In a folding chair's stand, this piece slides about 213 mm along a leg of coated tube, 22.16 mm in diameter, and carries an 8 mm pivot bolt that crosses the chair 29 mm from the leg's axis. Taking the leg's axis as datum, a seat rail turns on the bolt with its face 30 mm inboard, and a stay with its face 21.2 mm outboard; along the leg from the bolt, a 6 mm stop pin lies across the tube 40 mm above, standing 4 mm out on each side, and an 8 mm snap button stands out inboard 41.8 mm below. The bolt draws the piece against the stop pin with up to 1.1 kN and down on the button with up to 0.4 kN, out of doors, and 200,000 are wanted a year.

The pull on the bolt acts 29 mm off the leg, so it tips the sleeve with 1.1 kN × 29 mm = 32 N m. A sleeve 76 mm long turns that into less than 0.5 kN at each end, and its ends just reach the stop pin and the button. A saddle 1 mm deep in each end cradles them, so the load isn't on a flat edge, and 0.8 mm is left for the button to spring out. Collars thicken both ends.

Glass-filled nylon slides on paint and can be moulded in one piece. The bore is 22.9 mm in the middle and opens by 0.6° each way, because two side cores meet there. The drum round the bolt is 50.8 mm long and fills the space between rail and stay with 0.2 mm at each face. It is cored out to a 15 mm boss, an outer wall and 2 mm ribs, so that it cools evenly.

CAD program (CadQuery, mm):

```python
"""Hub sleeve. Slides on the rear leg (along x) and carries the seat's pivot. +y is outboard."""

from math import radians, sqrt, tan
import cadquery as cq

TUBE = 22
LEG_Y, FRAME_Y = 297, 256  # half widths of the legs, and of seat, back and leg rest: 19 is left for a finger where they cross
PLAY = 0.2
BIG_PIN = 8
SPACER = 10
HUB_OFF = 29
SLEEVE_L, SLEEVE_D, SLEEVE_BORE, DRUM_D, BOSS_D = 76, 29, 22.9, 36, 15
COLLAR_D, COLLAR_L, WEB_STEP = 31, 6, 20
SADDLE = 1  # hollows in the sleeve's ends, for the stop pin and the snap button
BUTTON_D = 8
DRAFT, LEAST_DRAFT = 1, 0.6

DRUM_IN, DRUM_OUT = LEG_Y - FRAME_Y - TUBE / 2 - PLAY, TUBE / 2 + SPACER


def mirrored(half):
    """A symmetric outline from the points of one half."""
    return [*half, *[(-u, v) for u, v in half[::-1]]]


def sleeve_cores():
    """The sleeve's bore, and the saddle across each of its ends."""
    x = SLEEVE_L / 2 - SADDLE + BUTTON_D / 2
    saddles = cq.Workplane("XZ").pushPoints([(-x, 0), (x, 0)]).circle(BUTTON_D / 2).extrude(DRUM_D / 2, both=True)
    return tapered_bore(SLEEVE_BORE, SLEEVE_L / 2, SLEEVE_L / 2).union(saddles)


def tapered_bore(d, front, rear):
    """A bore along x, d at x = 0, where its two cores meet."""
    slope = tan(radians(LEAST_DRAFT))
    return (
        cq.Workplane("XY")
        .polyline([(-front, 0), (-front, d / 2 + front * slope), (0, d / 2), (rear, d / 2 + rear * slope), (rear, 0)])
        .close()
        .revolve(360, (0, 0, 0), (1, 0, 0))
    )


def pocket_outline(plane, inset):
    """One quarter of the drum's hollow, between rim, boss and ribs, drawn in by inset."""
    rib = 1 + inset
    inner, outer = BOSS_D / 2 + inset, DRUM_D / 2 - 3.2 - inset
    near, far = sqrt(inner**2 - rib**2), sqrt(outer**2 - rib**2)
    return (
        plane.moveTo(rib, near)
        .lineTo(rib, far)
        .threePointArc((outer / sqrt(2), outer / sqrt(2)), (far, rib))
        .lineTo(near, rib)
        .threePointArc((inner / sqrt(2), inner / sqrt(2)), (rib, near))
        .close()
    )


hub = cq.Workplane("YZ").workplane(offset=-SLEEVE_L / 2).circle(SLEEVE_D / 2).extrude(SLEEVE_L)
for start in (-SLEEVE_L / 2, SLEEVE_L / 2 - COLLAR_L):
    hub = hub.union(cq.Workplane("YZ").workplane(offset=start).circle(COLLAR_D / 2).extrude(COLLAR_L))

web = [(SLEEVE_L / 2 - 1, 0), (SLEEVE_L / 2 - 1, WEB_STEP), (DRUM_D / 2 + 5, WEB_STEP), (DRUM_D / 2 - 5, HUB_OFF + 10)]
hub = hub.union(cq.Workplane("XZ").polyline(mirrored(web)).close().extrude(2, both=True))

for side, reach in (("XZ", DRUM_IN), ("ZX", DRUM_OUT)):
    drum = cq.Workplane(side, origin=(0, 0, HUB_OFF))
    hub = hub.union(
        drum.circle(DRUM_D / 2)
        .workplane(offset=reach)
        .circle(DRUM_D / 2 - reach * tan(radians(DRAFT)))
        .loft()
    )
    # cored out
    depth = reach - 1.75
    mouth = cq.Workplane(side, origin=(0, 0, HUB_OFF)).workplane(offset=reach)
    floor = pocket_outline(mouth, 0).workplane(offset=-depth)
    pocket = pocket_outline(floor, depth * tan(radians(LEAST_DRAFT))).loft()
    for turn in (0, 90, 180, 270):
        hub = hub.cut(pocket.rotate((0, 0, HUB_OFF), (0, 1, HUB_OFF), turn))

hub = hub.cut(sleeve_cores())
hub = hub.cut(
    tapered_bore(BIG_PIN + PLAY, DRUM_IN + 1, DRUM_OUT + 1)
    .rotate((0, 0, 0), (0, 0, 1), 90)
    .translate((0, 0, HUB_OFF))
)

result = hub
```
